- Outermost of three nested wrist drives in a robot's forearm; it takes torque from a gear wheel at the rear to a reducer at the front.
- Positions along the axis, from the rear face of its 6008 bearing (40 × 68 × 15):
  - gear wheel, 40 mm bore with a 5 mm key: −20 to 0
  - bearing: 0 to 15
  - lip seals for a 45 mm shaft: 17 to 25 and 321 to 329
  - reducer input: plain 40 mm bore from 444 to 458, then a spline of 46 teeth, module 0.8, to 474
- A 28 mm tube turns inside it at another speed.
- It is put in from the rear, with wheel and bearing already on.
- Peak torque 13.5 N m, 2,700 rpm, oil at both ends.
- 400 a year.

Torque hardly matters here: the seals outside and the tube inside set the diameters. The body is 45 mm, the seals' size, and the 30 mm bore clears the inner tube by 1 mm a side.

Both seals pass over its spline end first. The front end therefore steps down to a 39.96 mm pilot and a 38.4 mm spline, and cones lead the seal lips onto the body. The rear steps down to 40 mm, where bearing and wheel are pressed on against a shoulder.

The weakest section is the 34 mm neck where the hob runs out. With 2 mm of wall it sees 13,500 × 17 / 51,700 = 4.4 MPa in shear.

I turn the ends of drawn 42CrMo4 tube and hob the spline. Induction hardening protects it from the seals' wear, and grinding finishes the seats. Both seal tracks are ground to 44.9 mm, so lips slide over the body without its surface serving as a track.

CAD program (build123d, mm):

```python
"""A4 tube. z runs forward along its axis, and the rear face of the 6008 bearing lies at z = -110."""

import math
from typing import NamedTuple
from build123d import *

PRESS = 0.01  # a ground journal is this much over the bore of its bearing or gear (k5), and a housing this much under its bearing (N7)
SLIP = 0.04
LEAD = 0.5  # lead-in chamfer
KEY_W, KEY_L, KEY_DEPTH = 5, 16, 3  # DIN 6885 A
KEYWAY_W = KEY_W - 0.02  # P9, in the shafts
LAND = 0.1


def seat(x, y, z, way, across):
    return Location(Plane((x, y, z), x_dir=across, z_dir=way))


def up(x=0, y=0, z=0):
    return Pos(x, y, z)


def polar(r, angle):
    return r * math.cos(math.radians(angle)), r * math.sin(math.radians(angle))


class Spline(NamedTuple):
    """An involute spline, or the splined length of a bore."""
    teeth: int
    z0: float
    z1: float


WRIST_SPLINE = Spline(46, -2, 14)  # in the wrist reducer's hollow input, between two plain pilots
ARM_NOSE = 200
BULKHEAD_X = -110
TUBE_SEAL = (45, 62, 8)
MODULE = 2
BACKLASH = 0.08
SPLINE_MODULE, SPLINE_PLAY, HOB_RUN_OUT = 0.8, 0.04, 10  # the three drives slide together on splines, which take up the stack's length
A4_TUBE_D = 40
A4_TUBE_BORE = 30
HUB_GRIP = 20
A4_SPLINE = Spline(WRIST_SPLINE.teeth, 351, 363)
A4_TUBE_X = BULKHEAD_X - HUB_GRIP
CUT = Mode.SUBTRACT


def wrapped(circles, place=up(), grow=0):
    """The outline that a belt takes anticlockwise round circles (x, y, r); a negative r is a hollow."""
    circles = [(Vector(x, y), r + grow) for x, y, r in circles]
    pairs = list(zip(circles, circles[1:] + circles[:1]))
    normals = [math.degrees(math.atan2((b - a).Y, (b - a).X) - math.acos((ra - rb) / (b - a).length)) for (a, ra), (b, rb) in pairs]
    with BuildSketch(place, mode=Mode.PRIVATE) as outline:
        with BuildLine():
            for k, ((a, ra), (b, rb)) in enumerate(pairs):
                start, end = normals[k - 1], normals[k]
                sweep = (end - start) % 360 - (360 if ra < 0 else 0)
                ThreePointArc(*[a + Vector(polar(ra, start + sweep * f)) for f in (0, 0.5, 1)])
                Line(a + Vector(polar(ra, end)), b + Vector(polar(rb, end)))
        make_face()
    return outline.sketch


def oval(length, width, place=up()):
    return wrapped([(s * (length - width) / 2, 0, width / 2) for s in (-1, 1)], place)


def polygon(corners, place=up()):
    """A closed outline through corners (u, v) or (u, v, fillet radius)."""
    with BuildSketch(place, mode=Mode.PRIVATE) as outline:
        points = [c[:2] for c in corners]
        turning = sum(a[0] * b[1] - a[1] * b[0] for a, b in zip(points, points[1:] + points[:1]))
        Polygon(*(points if turning > 0 else points[::-1]), align=None)
        for corner in corners:
            if len(corner) > 2:
                fillet(outline.vertices().sort_by_distance((*corner[:2], 0))[0], corner[2])
    return outline.sketch


def turned(profile, place=up(), mode=Mode.ADD):
    """Revolves the corners (radius, z) about the z axis of place."""
    plane = Plane(place)
    return revolve(polygon(profile, place * Location(Plane.XZ)), Axis(plane.origin, plane.z_dir), mode=mode)


def steps(*rows, inside=False):
    """The corners of a shaft or bore with steps (diameter, from, to), chamfered at both ends."""
    points = [(d / 2, z) for d, z0, z1 in rows for z in (z0, z1)]
    (r0, z0), (r1, z1), c = points[0], points[-1], LEAD if inside else -LEAD
    return [(r0 + c, z0), (r0, z0 + LEAD), *points[1:-1], (r1, z1 - LEAD), (r1 + c, z1)]


def round_piece(outside, inside=()):
    """A turned piece from the corners of its outside and of its bore, both with z rising."""
    turned([*outside, *(inside[::-1] or [(0, outside[-1][1]), (0, outside[0][1])])])


def tapped(*sets):
    """Blind tapped holes, with the tap drill's run-out and point."""
    for s in sets:
        with BuildPart(mode=Mode.PRIVATE) as hole:
            turned([(0, 1), (s.m / 2, 1), (s.m / 2, -s.thread), (s.core / 2, -s.thread), (s.core / 2, -s.drilled), (0, -s.drilled - 0.18 * s.core)])
        with Locations(*s.places()):
            add(hole.part, mode=CUT)


def key_place(d, z):
    return seat(d / 2 - KEY_DEPTH, 0, z, (1, 0, 0), (0, 0, 1))


def shaft_keyways(keys):
    for d, z in keys:
        extrude(oval(KEY_L, KEYWAY_W, key_place(d, z)), KEY_W, mode=CUT)


def grooves(*rows):
    for g in rows:
        mouth = g.d + math.copysign(1, g.d - g.floor)
        turned([(g.floor / 2, g.z0), (mouth / 2, g.z0), (mouth / 2, g.z1), (g.floor / 2, g.z1)], mode=CUT)


PRESSURE = math.radians(20)


def involute(r, pitch_r):
    """How far an involute has turned at radius r, from where it crosses the pitch circle, in radians."""
    a = math.acos(min(1, pitch_r * math.cos(PRESSURE) / r))
    return math.tan(a) - a - math.tan(PRESSURE) + PRESSURE


def spur_outline(teeth, module=MODULE, backlash=BACKLASH, addendum=1):
    pitch_r = module * teeth / 2
    root, tip = pitch_r - 1.25 * module, pitch_r + addendum * module
    foot = max(root, pitch_r * math.cos(PRESSURE))

    def flank(k, side, r):
        return polar(r, 360 * k / teeth + side * math.degrees((math.pi * module / 2 - backlash) / 2 / pitch_r - involute(r, pitch_r)))

    with BuildSketch(mode=Mode.PRIVATE) as outline:
        with BuildLine(mode=Mode.PRIVATE) as tooth:
            for side in (-1, 1):
                ThreePointArc(*[flank(0, side, r) for r in (foot, pitch_r, tip)])
                if foot > root:
                    Line(flank(0, side, root), flank(0, side, foot))
            RadiusArc(flank(0, 1, tip), flank(0, -1, tip), tip)
            RadiusArc(flank(1, -1, root), flank(0, 1, root), root)
        make_face([e.rotate(Axis.Z, 360 * k / teeth) for k in range(teeth) for e in tooth.edges()])
    return outline.sketch


def spline_tip(s):
    return round(SPLINE_MODULE * (s.teeth + 2), 1), s.z0, s.z1


def spline_neck(s):
    """The diameter that the hob runs out over."""
    return math.floor(SPLINE_MODULE * (s.teeth - 2.5))


def shaft_spline(s):
    gaps = Face(Wire.make_circle(spline_tip(s)[0] / 2 + 1)) - spur_outline(s.teeth, SPLINE_MODULE, SPLINE_PLAY)
    extrude(Pos(0, 0, s.z0) * gaps, s.z1 - s.z0, (0, 0, 1), mode=CUT)


class Shaft(NamedTuple):
    """Steps (diameter, from, to), the bore of a tube, keys (diameter, middle), grooves, a seat (diameter, length) in the far end, splines, and threads to pull it out by."""
    steps: tuple
    bore: int = 0
    keys: tuple = ()
    grooves: tuple = ()
    seat: tuple = ()
    splines: tuple = ()
    pullers: tuple = ()


A4_LAND = TUBE_SEAL[0]
A4_TUBE = Shaft(((A4_TUBE_D + PRESS, A4_TUBE_X, BULKHEAD_X + 15), (A4_LAND - LAND, BULKHEAD_X + 15, BULKHEAD_X + 35), (A4_LAND, BULKHEAD_X + 35, ARM_NOSE), (A4_LAND - LAND, ARM_NOSE, ARM_NOSE + 30),
                 (A4_LAND, ARM_NOSE + 30, A4_SPLINE.z0 - 30), (A4_TUBE_D - SLIP, A4_SPLINE.z0 - 23, A4_SPLINE.z0 - HOB_RUN_OUT), (spline_neck(A4_SPLINE), A4_SPLINE.z0 - 5, A4_SPLINE.z0), spline_tip(A4_SPLINE)),
                A4_TUBE_BORE, ((A4_TUBE_D, A4_TUBE_X + 10),), splines=(A4_SPLINE,))


def shaft_profile(shaft):
    z0, z1 = shaft.steps[0][1], shaft.steps[-1][2]
    rows = [(shaft.bore, z0, z1 - shaft.seat[1]), (shaft.seat[0], z1 - shaft.seat[1], z1)] if shaft.seat else [(shaft.bore, z0, z1)]
    return steps(*shaft.steps), steps(*rows, inside=True) if shaft.bore else []


sizes = A4_TUBE

with BuildPart() as shaft:
    round_piece(*shaft_profile(sizes))
    shaft_keyways(sizes.keys)
    grooves(*sizes.grooves)
    for s in sizes.splines:
        shaft_spline(s)
    tapped(*sizes.pullers)

result = shaft.part
```
